Slotted optical switches tell a machine's axes that they are near the end of travel. Each moving part needs a vane that blocks the switch from 10 mm before the end, and still does so after 3 mm of overrun. At the end of travel the vane's middle stands at the switch.

The slot is 5 mm wide, and open from 5 to 15.5 mm above the switch's base. On three axes the vane hangs from a face 28 mm above that base. On the fourth it sits on a plate whose top is 24 mm up and whose edge ends 12 mm short of the vane's middle. Every mover has two M3 threads, 8.5 mm to one side of the slot's centre plane, 17 and 27 mm along the travel from the vane's middle. One design should serve all four axes: 600 a year.

One bent piece of 1.5 mm steel does it, laser cut and zinc plated.

The blade is 20 mm long. With its middle at the switch at the end of travel, its edge arrives 10 mm earlier, and after 3 mm of overrun 7 mm still covers the beam. It is 1.5 mm thick in a 5 mm slot, which leaves 1.75 mm on each side.

The blade reaches 19.5 mm down from the top of the foot. Hung from the 28 mm face, its tip is 8.5 mm above the switch's base, 7 mm deep in the slot. On top of the 24 mm plate the foot's own thickness raises it, and the tip stands at 6 mm, still 1 mm clear of the slot's floor.

The foot reaches 32 mm from the blade's middle along the travel, past both screws. That lets the blade hang beyond the edge of the plate while the screws hold inside it. Holes of 3.4 mm allow a little setting.

The part in build123d (millimetres):

```python
"""Flag. Heights count from the top of the foot, not from the switch's base; x is 0 in the slot's centre plane, y at the blade's middle."""

from build123d import *

CLEAR = {3: 3.4, 4: 4.5, 5: 5.5, 6: 6.6, 8: 9}
CBORE = {3: 6.2, 4: 7.6, 5: 9.5}
RIGHT = (1, 0, 0)
BACK = (0, 1, 0)
UP = (0, 0, 1)
DOWN = (0, 0, -1)
CUT = Mode.SUBTRACT


def both(half, about=0):
    return (about - half, about + half)


def grid(xs, ys, zs):
    """All points that these coordinates give; each is a number or several."""
    xs, ys, zs = (v if isinstance(v, (tuple, list)) else (v,) for v in (xs, ys, zs))
    return [(x, y, z) for x in xs for y in ys for z in zs]


COVER_T = 1.5
FLAG_HOLE = (-8.5, (-27, -17))
PLANES = {"X": Plane.YZ, "Y": Plane.XZ, "Z": Plane.XY}
AXES = {"X": Vector(RIGHT), "Y": Vector(BACK), "Z": Vector(UP)}


def span(size):
    """From and to; a single number is a width about 0."""
    return tuple(sorted(size)) if isinstance(size, tuple) else both(size / 2)


def outline(corners):
    """A sketch through the corners; a third figure rounds that corner."""
    with BuildSketch(mode=Mode.PRIVATE) as sketch:
        Polygon(*[c[:2] for c in corners], align=None)
        for u, v, radius in (c for c in corners if len(c) == 3 and c[2]):
            fillet(sketch.vertices().sort_by_distance((u, v, 0))[0], radius)
    return sketch.sketch


def oblong(us, vs, radius=0):
    (u0, u1), (v0, v1) = span(us), span(vs)
    return [(u0, v0, radius), (u1, v0, radius), (u1, v1, radius), (u0, v1, radius)]


def prism(axis, along, section, mode=Mode.ADD):
    """Extrudes corners or a sketch along an axis: (y, z) along X, (x, z) along Y, (x, y) along Z."""
    start, end = span(along)
    sketch = outline(section) if isinstance(section, list) else section
    extrude(Pos(AXES[axis] * start) * (PLANES[axis] * sketch), end - start, dir=AXES[axis], mode=mode)


def block(xs, ys, zs, mode=Mode.ADD):
    prism("Z", zs, oblong(xs, ys), mode)


def pins(points, way, d, length, mode=Mode.ADD):
    with Locations(*[Plane(p, z_dir=way) for p in points]):
        Cylinder(d / 2, length, align=(Align.CENTER, Align.CENTER, Align.MIN), mode=mode)


def drilled(points, way, d, depth):
    pins(points, way, d, depth, CUT)


def cleared(points, way, m, depth, sunk=0):
    """Clearance holes, counterbored if sunk."""
    drilled(points, way, CLEAR[m], depth)
    if sunk:
        drilled(points, way, CBORE[m], sunk)


def folded(axis, along, t, path):
    """Bent sheet that lies to the left of the path; a corner's third figure is its inside radius, else one thickness."""
    points = [Vector(*p[:2]) for p in path]
    ways = [(b - a).normalized() for a, b in zip(points, points[1:])]
    near, far = [], []
    for corner, point, before, after in zip(path, points, ways[:1] + ways, ways + ways[-1:]):
        mitre = Vector(UP).cross(before + after) * (t / (1 + before.dot(after)))
        turn, inside = before.cross(after).Z, corner[2] if len(corner) == 3 else t
        radii = (0, 0) if abs(turn) < 1e-6 else (inside + t, inside) if turn > 0 else (inside, inside + t)
        near.append((point.X, point.Y, radii[0]))
        far.append((point.X + mitre.X, point.Y + mitre.Y, radii[1]))
    prism(axis, along, near + far[::-1])


def shifted(points, x=0, y=0, z=0):
    return [(p[0] + x, p[1] + y, p[2] + z) for p in points]


def flag_holes(x, y, z):
    return shifted(grid(*FLAG_HOLE, z), x, y)


half = COVER_T / 2
with BuildPart() as flag:
    folded("Y", 20, COVER_T, [(half, -19.5), (half, 0), (-13, 0)])
    block((-13, -4), (-32, 0), (-COVER_T, 0))
    cleared(flag_holes(0, 0, 0), DOWN, 3, COVER_T)

result = flag.part
```
